One housing is to join a motor, a spindle and its tilting mount. Datum: the motor's face and the spindle's axis.

- NEMA 23 motor: four screws on a 47.14 mm square, pilot 38.1 x 1.6.
- Coupling: 20 mm across, from 10 to 32; clamp screws at 14 and 28, 6.5 mm off the axis, tightened from the right.
- Two 6001 bearings, 28 mm outside, from 39 to 55. A flat ring holds them from above, with three M3 screws on a 35 mm circle.
- Sensor: M5 x 0.5, 18 long, with an 8 mm lock nut, from the left at 34.5. Its tip is 10.7 mm from the axis.
- Two uprights, 57 mm apart, clamp the housing with M5 screws on each side: one 14 mm left at 26, one 14.6 mm right at 42.5.
- Nothing may stand out towards the uprights.
- Part and holder weigh 1 kg. 600 a year.

The uprights give the width, 57 mm, and the bearings' upper face gives the height, 55 mm. A solid block of 6061 fills that space and leaves 14.5 mm of wall at the sides for M5 threads 10 mm deep.

One 28 mm bore runs right through: it seats the bearings and leaves 4 mm round the coupling. A circlip groove at 39 carries the bearings from below, so the bore needs no step. Three M3 threads on top hold the ring. The bearing seat and the motor's pilot, 38.15 mm, are bored in one set-up so that both shafts line up.

On the left a notch 9 mm deep and 20 mm high thins the wall to 5.5 mm. Without it the 18 mm sensor would end almost flush with the side and leave no thread for its lock nut. From the right, two 5.5 mm holes let a key reach the coupling's screws.

The part in build123d (millimetres):

```python
"""Spindle block."""

import math
from build123d import *

PITCH = {3: 0.5, 4: 0.7, 5: 0.8, 6: 1.0, 8: 1.25}
MOTOR_HOLES = 47.14
MOTOR_PILOT = 38.1
PILOT_SEAT = MOTOR_PILOT + 0.05
TILT_RANGE = (30, 90)
SLOT_R = 33
R_BLOCK_W, R_BLOCK_H, R_PIVOT = 57, 55, (-14, 26)
R_CLAMP = (R_PIVOT[0] + SLOT_R * math.cos(math.radians(TILT_RANGE[0])), R_PIVOT[1] + SLOT_R * math.sin(math.radians(TILT_RANGE[0])))
R_NOTCH_X, R_NOTCH_Z, R_SWITCH_Z = -19.5, (22, 42), 34.5
INDEX_THREAD = 5
R_BEARING = (12, 28, 8, 17.1)
R_SEAT_Z = R_BLOCK_H - 2 * R_BEARING[2]
CLIP_GROOVE = (29.4, 1.3)
COUPLING_Z = (10, 32)
COUPLING_SCREW_Y = 6.5
RETAINER_PCD = 35
UP = (0, 0, 1)
DOWN = (0, 0, -1)
RIGHT = (1, 0, 0)
LEFT = (-1, 0, 0)
ON_BASE = (Align.CENTER, Align.CENTER, Align.MIN)
CUT = Mode.SUBTRACT


def block(x, y, z, mode=Mode.ADD):
    """A box between three pairs of limits."""
    with Locations((sum(x) / 2, sum(y) / 2, sum(z) / 2)):
        Box(abs(x[1] - x[0]), abs(y[1] - y[0]), abs(z[1] - z[0]), mode=mode)


def patch(x, y, mode=Mode.ADD, radius=0):
    """A rectangle of a sketch between two pairs of limits."""
    with Locations((sum(x) / 2, sum(y) / 2)):
        w, h = abs(x[1] - x[0]), abs(y[1] - y[0])
        RectangleRounded(w, h, radius, mode=mode) if radius else Rectangle(w, h, mode=mode)


def boss(d, spots, way, length, mode=Mode.ADD):
    with Locations(*[Plane(spot, z_dir=way) for spot in spots]):
        Cylinder(d / 2, length, align=ON_BASE, mode=mode)


def drill(d, spots, way, depth):
    boss(d, spots, way, depth, CUT)


def tap(size, spots, way, depth):
    """Blind threads, with the core hole three pitches deeper."""
    drill(size, spots, way, depth)
    drill(size - PITCH[size], spots, way, depth + 3 * PITCH[size])


def lead_in(d, spots, way, size):
    """A 90 degree cone at the mouth of a hole of diameter d."""
    with Locations(*[Plane(spot, z_dir=way) for spot in spots]):
        Cone(d / 2 + size, d / 2, size, align=ON_BASE, mode=CUT)


def slab(w, h, radius, z0, z1, at=(0, 0), mode=Mode.ADD):
    with BuildSketch(Plane.XY.offset(z0)) as outline:
        patch((at[0] - w / 2, at[0] + w / 2), (at[1] - h / 2, at[1] + h / 2), radius=radius)
    extrude(outline.sketch, z1 - z0, mode=mode)


def grid(w, h, z=0, at=(0, 0)):
    return [(at[0] + i * w / 2, at[1] + j * h / 2, z) for i in (-1, 1) for j in (-1, 1)]


def circle(pcd, count, z=0, start=0):
    return [(pcd / 2 * math.cos(t), pcd / 2 * math.sin(t), z) for k in range(count) for t in [math.radians(start + 360 * k / count)]]


RETAINER_SCREWS = circle(RETAINER_PCD, 3, R_BLOCK_H)
COUPLING_SCREW_Z = (COUPLING_Z[0] + 4, COUPLING_Z[1] - 4)
INDEX_SEAT = (R_NOTCH_X, 0, R_SWITCH_Z)

half = R_BLOCK_W / 2
with BuildPart() as housing:
    slab(R_BLOCK_W, R_BLOCK_W, 2, 0, R_BLOCK_H)
    block((-half, R_NOTCH_X), (-half, half), R_NOTCH_Z, CUT)
    drill(R_BEARING[1], [(0, 0, 0)], UP, R_BLOCK_H)
    drill(CLIP_GROOVE[0], [(0, 0, R_SEAT_Z)], DOWN, CLIP_GROOVE[1])
    lead_in(R_BEARING[1], [(0, 0, R_BLOCK_H)], DOWN, 0.4)
    drill(PILOT_SEAT, [(0, 0, 0)], UP, 2)
    lead_in(PILOT_SEAT, [(0, 0, 0)], UP, 0.3)
    tap(4, grid(MOTOR_HOLES, MOTOR_HOLES), UP, 9)
    tap(3, RETAINER_SCREWS, DOWN, 6)
    for s in (-1, 1):
        tap(5, [(x, s * half, z) for x, z in (R_PIVOT, R_CLAMP)], (0, -s, 0), 10)
    drill(INDEX_THREAD, [INDEX_SEAT], RIGHT, -R_NOTCH_X)
    drill(5.5, [(half, COUPLING_SCREW_Y, z) for z in COUPLING_SCREW_Z], LEFT, half)  # for the key to the coupling

result = housing.part
```
